We need the right half of a survey drone's body, 300 a year. It keeps weather and airflow off the contents and ties the internal frames together. Datum: ground under the middle; x right, y forward, z up, in mm.

The left half meets it at x 0. A strap inside, 14 wide and 1 thick, laps the seam along the keel from y 83, round the nose and back to the hatch. Inside are a battery (x ±45, y 138 to 288, z 57 to 127) and a camera (x ±48, y -51 to 77, z 52 to 100). Frames 3 thick have their rear faces at y 295, 135, 80 and -56. A motor flange of 63.5 diameter sits at y -193, z 95; its frame takes a side screw at y -203, z 96, and the motor needs cooling air from the flank.

Leave openings for:
- the wing seat, y -134 to 84, above z 133
- the hatch, y 84 to 266, above z 116
- the camera cover, y -52 to 79, below z 38
- a controller seat, y -182 to -107, its top edge rising aft from z 26 to 47
- an antenna lead at x 8, y -156, on top
- the motor, 61 in diameter, which runs out through the open tail at y -228

It sees sun, showers and van handling. Contents of 3.5 kg pull at 3 g.

The openings take most of the top and part of the belly, so I split the body upright along its middle. That leaves less seam to bond, and each half draws sideways from one female tool. At 300 a year a forming tool pays, and 1.0 mm ABS painted white is tough enough for handling. Forming stretches the sheet to about 1.7 times its area, so it starts at 2 mm to end near 1.0 mm. The frames spread the 3.5 x 3 x 9.81 = 103 N into the shell, which takes it along to the wing seat. Even with all of it at the battery's middle, 133 mm ahead of the front frame, two flanks 1 mm thick and 100 mm deep see 103 x 133 / (2 x 1 x 100² / 6) = 4.1 MPa. ABS yields at about 40 MPa, so the shell needs no ribs.

The surface slopes about 2° from the seam along spine and keel, which lets the half release. It is widest round the battery, 80 mm from the middle, and narrows to the motor.

Cooling air enters by a scoop sunk into the rear flank. Its side walls lean 25° from square, so it forms and releases with the rest. Two holes of 6 and 5 mm in its rear wall let the air through.

The openings are routed after forming, with rounded corners, and their inner edges are scraped. The side-screw hole is 3.2 mm and the antenna lead's is 6 mm.

The model, in build123d:

```python
"""Pod right half."""

import math
from bisect import bisect
from functools import cache
from itertools import accumulate
from build123d import *

POD_WALL = 1.0
SEAM = 0.16
ROUTED_R, BURR_W, BURR_DEEP = 1.6, 0.6, 0.25  # the hatch's corners; width and depth of the scraped inner edge of every opening
POD = [(-228, 34, 61, 129, 95, 2, 2, 0), (-190, 42, 43, 138, 95, 2.5, 2.1, 0), (-130, 54, 23, 145, 98, 4, 2.4, 0), (-40, 68, 11, 151, 104, 3.8, 2.8, 0),
       (80, 77, 10, 153, 108, 3.1, 2.8, 0), (200, 80, 12, 157, 111, 2.6, 2.6, 0.06), (290, 75, 19, 156, 107, 2.3, 2.3, 0.18), (355, 59, 30, 148, 97, 2.1, 2.1, 0.22),
       (400, 39, 43, 129, 86, 2, 2, 0.22), (426, 21, 57, 104, 78, 2, 2, 0.18), (436, 9, 66, 86, 75, 2, 2, 0.1), (438, 3, 71, 78, 74.5, 2, 2, 0)]
POD_DRAFT = 0.035  # slope each side of the seam
HATCH_Y = (84, 266)
HATCH_Z = 116
SADDLE_Z = 133
SADDLE_REAR = -134
SCOOP_FLOOR, SCOOP_TOP, SCOOP_BACK = ((52, -113, 60), (36, -168, 79), (28, -187, 55)), (-113, 68), 25  # three points of the floor, start of the upper wall, draft
SCOOP_HOLES = [(6, 5, 5), (5, 12.5, 4.2)]  # in its rear wall: diameter, place along it and above the floor
SIDE_SCREW_Y = -203
PUCK_Y = -156
PUCK_LEAD_X = 8
CUT_R = 5.2  # corners of the other openings
BELLY_Y = (-52, 79)
BELLY_Z = 38
COOLER_Y, COOLER_Z, COOLER_TILT, COOLER_LONG, COOLER_CUT = -146, 32, 16, 78, 4.5  # the controller seat's opening: a point under its top edge, tilt, length, and the edge's height above that point
AXIS_Z = 95
FAR = 1500


def block(x=(-FAR, FAR), y=(-FAR, FAR), z=(-FAR, FAR)):
    """A box between limits; a limit left out is open."""
    (x0, x1), (y0, y1), (z0, z1) = sorted(x), sorted(y), sorted(z)
    return Solid.make_box(x1 - x0, y1 - y0, z1 - z0, Plane((x0, y0, z0)))


def rod(d, start, end):
    way = Vector(end) - Vector(start)
    return Solid.make_cylinder(d / 2, way.length, Plane(start, z_dir=way))


def prism(outline, z=(-60, 60)):
    """An upright prism on corners (x, y) or (x, y, radius)."""
    face = Face(Wire.make_polygon([(p[0], p[1], z[0]) for p in outline]))
    for p in outline:
        if len(p) > 2:
            face = face.fillet_2d(p[2], [face.vertices().sort_by_distance((p[0], p[1], z[0]))[0]])
    return Solid.extrude(face, (0, 0, z[1] - z[0]))


def point(place, x=0, y=0, z=0):
    return (place * Pos(x, y, z)).position


def way(place, x=0, y=0, z=1):
    return point(place, x, y, z) - place.position


def opposite(place, flip="x"):
    """The place on the left side, for a piece that is mirrored, or symmetric, along its own axis flip."""
    seen = lambda v, sign=1: Vector(-v.X, v.Y, v.Z) * sign
    return Location(Plane(seen(place.position), x_dir=seen(way(place, 1, 0, 0), -1 if flip == "x" else 1), z_dir=seen(way(place), -1 if flip == "z" else 1)))


def left(shape):
    return shape.mirror(Plane.YZ)


def between(rows, at):
    """The row at a place between two stations."""
    k = min(max(bisect([r[0] for r in rows], at), 1), len(rows) - 1)
    a, b = rows[k - 1], rows[k]
    return tuple(u + (v - u) * (at - a[0]) / (b[0] - a[0]) for u, v in zip(a, b))


def smooth(rows, count):
    """Rows at even steps along curves that pass through the given rows and never overshoot them."""
    steps = [math.hypot(b[0] - a[0], 4 * (b[1] - a[1])) for a, b in zip(rows, rows[1:])]
    rates = [[(v - u) / h for u, v in zip(a, b)] for a, b, h in zip(rows, rows[1:], steps)]
    slopes = [rates[0], *([2 * p * q / (p + q) if p * q > 0 else 0 for p, q in zip(a, b)] for a, b in zip(rates, rates[1:])), rates[-1]]
    starts, out = [0, *accumulate(steps)], []
    for i in range(count):
        s = i * starts[-1] / (count - 1)
        k = min(bisect(starts, s), len(steps)) - 1
        h, t = steps[k], (s - starts[k]) / steps[k]
        out.append([(1 + 2 * t) * (1 - t) ** 2 * a + t * (1 - t) ** 2 * h * p + t * t * (3 - 2 * t) * b + t * t * (t - 1) * h * q
                    for a, b, p, q in zip(rows[k], rows[k + 1], slopes[k], slopes[k + 1])])
    return out


def pod_section(y, half, bottom, top, mid, full_top, full_bottom, lean):
    """Four quarter superellipses. They lean in from the chine, and have draft from the seams along spine and keel."""
    edges, step = [], math.pi / 16
    for high, power in ((top - mid, full_top), (bottom - mid, full_bottom)):
        inward, down, shares = lean * abs(high), math.copysign(POD_DRAFT * half, high), []
        for k in range(9):
            c, s = abs(math.cos(k * step)), math.sin(k * step)
            reach = (c**power + s**power) ** (-1 / power)
            shares.append((c * reach, s * reach))
        for side in (1, -1):
            points = [Vector(side * (half - inward * v) * u, y, mid + (high - down * u) * v) for u, v in shares]
            ways = [Vector(-side * inward, 0, high - down) * step, Vector(-side * (half - inward), 0, down) * step]
            edges.append(Edge.make_spline(points, ways, parameters=list(range(9)), scale=False))
    return Wire(edges)


@cache
def pod_body(inset=0):
    """The pod without its scoops, inset from the outside. It runs a little past the open tail."""
    rows = smooth([between(POD, POD[0][0] - 8), *POD[1:]], 30)
    if inset:
        inner = []
        for k, r in enumerate(rows):
            a, b = rows[max(k - 1, 0)], rows[min(k + 1, len(rows) - 1)]
            slopes = [math.atan2(b[i] - a[i], b[0] - a[0]) for i in (1, 2, 3)]
            shift = inset * math.sin(slopes[0])
            less = [(inset - abs(shift * math.sin(s))) / math.cos(s) if k < len(rows) - 1 else 0.4 for s in slopes]
            inner.append([r[0] + shift, r[1] - less[0], r[2] + less[1], r[3] - less[2], *r[4:]])
        rows = inner
    return Solid.make_loft([pod_section(*r) for r in rows])


def scoop_walls():
    """The floor, upper wall and rear wall of the sunken air inlet on the right flank: planes through its corner that look into it."""
    front, corner, foot = map(Vector, SCOOP_FLOOR)
    floor = (foot - front).cross(corner - front).normalized()
    floor *= math.copysign(1, floor.X)
    walls = [Plane(corner, z_dir=floor)]
    for end in (Vector(front.X, *SCOOP_TOP), foot):
        across = floor.cross(end - corner).normalized()
        across *= math.copysign(1, across.dot((front + foot) / 2 - corner))
        walls.append(Plane(corner, z_dir=across * math.cos(math.radians(SCOOP_BACK)) + floor * math.sin(math.radians(SCOOP_BACK))))
    return walls


def scoop(grown=0):
    pocket = block((15, 90), (-200, -95), (30, 110))
    for wall in scoop_walls():
        pocket &= Location(wall.offset(-grown)) * block(z=(0, FAR))
    return pocket


def grown(opening, by):
    """An upright opening made wider all round."""
    floor, box = opening.faces().sort_by(Axis.Z)[0], opening.bounding_box()
    return Solid.extrude(Face(floor.outer_wire().offset_2d(by)), (0, 0, box.size.Z))


SIDE_VIEW = Location(Plane((0, 0, 0), x_dir=(0, 1, 0), z_dir=(1, 0, 0)))  # outlines (y, z), drawn through along x
TOP_OPENING = [(HATCH_Y[1], 185), (SADDLE_REAR, 185), (SADDLE_REAR, SADDLE_Z, CUT_R), (HATCH_Y[0], SADDLE_Z), (HATCH_Y[0], HATCH_Z, ROUTED_R), (HATCH_Y[1], HATCH_Z, ROUTED_R)]
BELLY_OPENING = [(BELLY_Y[0], -20), (BELLY_Y[1], -20), (BELLY_Y[1], BELLY_Z, CUT_R), (BELLY_Y[0], BELLY_Z, CUT_R)]
COOLER = Pos(0, COOLER_Y, COOLER_Z) * Rot(-COOLER_TILT, 0, 0)
COOLER_OPENING = [(*tuple(point(COOLER, 0, s * COOLER_LONG / 2, z))[1:], *r) for s, z, *r in ((-1, -45), (1, -45), (1, COOLER_CUT, CUT_R), (-1, COOLER_CUT, CUT_R))]


def through(outline, more=0):
    opening = prism(outline, (-120, 120))
    return SIDE_VIEW * (grown(opening, more) if more else opening)


@cache
def on_pod(origin, direction):
    """The place where a ray from inside leaves the pod, z along the normal."""
    spot, normal = max(pod_body().find_intersection_points(Axis(origin, direction)), key=lambda hit: hit[0].dot(Vector(direction)))
    return Location(Plane(spot, z_dir=normal))


def pod_holes(hand):
    """Drilled holes of a pod half: (diameter, place with z outward)."""
    (_, corner, foot), (floor, _, rear) = map(Vector, SCOOP_FLOOR), scoop_walls()
    down, up = (foot - corner).normalized(), (floor.z_dir - rear.z_dir * rear.z_dir.dot(floor.z_dir)).normalized()
    inlets = [(d, Location(Plane(corner + down * along + up * high, z_dir=rear.z_dir))) for d, along, high in SCOOP_HOLES]
    holes = [(3.2, on_pod((0, SIDE_SCREW_Y, AXIS_Z + 1), (1, 0, 0))), *inlets]
    return holes + [(6, on_pod((PUCK_LEAD_X, PUCK_Y, AXIS_Z), (0, 0, 1)))] if hand > 0 else [(d, opposite(place)) for d, place in holes]


@cache
def pod_half():
    with BuildPart() as half:
        add(pod_body() - scoop())
        add(pod_body(POD_WALL) - scoop(POD_WALL), mode=Mode.SUBTRACT)
        add(block(x=(SEAM / 2, FAR), y=(POD[0][0], FAR)), mode=Mode.INTERSECT)
        for outline in (TOP_OPENING, BELLY_OPENING, COOLER_OPENING):
            add(through(outline), mode=Mode.SUBTRACT)
            add(pod_body(POD_WALL - BURR_DEEP) & through(outline, BURR_W), mode=Mode.SUBTRACT)
    return half.part


hand = 1

with BuildPart() as shell:
    add(pod_half() if hand > 0 else left(pod_half()))
    add([place * rod(d, (0, 0, -3), (0, 0, 1.5)) for d, place in pod_holes(hand)], mode=Mode.SUBTRACT)

result = shell.part
```
